- Ends the steering of a cart's drive wheel at both locks, and leads the motor's cables down through the moving joint.
- Heights from the underside of the steering flange: the flange, which holds the part, reaches 12.7 mm. A fixed deck lies from 38 to 50.7 mm.
- The part moves through a curved slot in the deck, 36 mm wide, 110 mm from the steering axis.
- Stop force: 3 kN sideways at the slot's end.
- Cables: three of 8 mm and one of 5 mm, on a 10 mm square, held in a rubber bung.
- Splash water from the wheel.
- One per cart, 150 a year.

A hollow peg does both jobs at one radius, so the cables turn with the wheel and need no slot of their own.

The 34 mm outside diameter leaves 1 mm on each side in the slot. The cables fit inside a 22 mm circle, so a 26 mm bore leaves about 2 mm of rubber round them. That makes the wall 4 mm.

The stop force acts about 32 mm above the flange: 3 kN × 32 mm = 96 N·m. Over 2.5 cm³ this is 38 N/mm².

The peg is sawn from thick-walled S355 tube, 50.7 mm long, and welded into the flange. It ends level with the flange's underside and the deck's top, which gives the full deck thickness as a stop.

The model, in FreeCAD:

```python
"""Steering peg."""

import FreeCAD as App
import Part
from FreeCAD import Vector

T13 = 12.7
TAIL_DECK = 300
STEER_PEG = 34
STEER_PEG_BORE = 26
DRIVE_TOP = 262
STEER_PEG_H = TAIL_DECK + T13 - DRIVE_TOP

peg = Part.makeCylinder(STEER_PEG / 2, STEER_PEG_H)
bore = Part.makeCylinder(STEER_PEG_BORE / 2, STEER_PEG_H + 2, Vector(0, 0, -1))

result = peg.cut(bore)
Part.show(result)
```
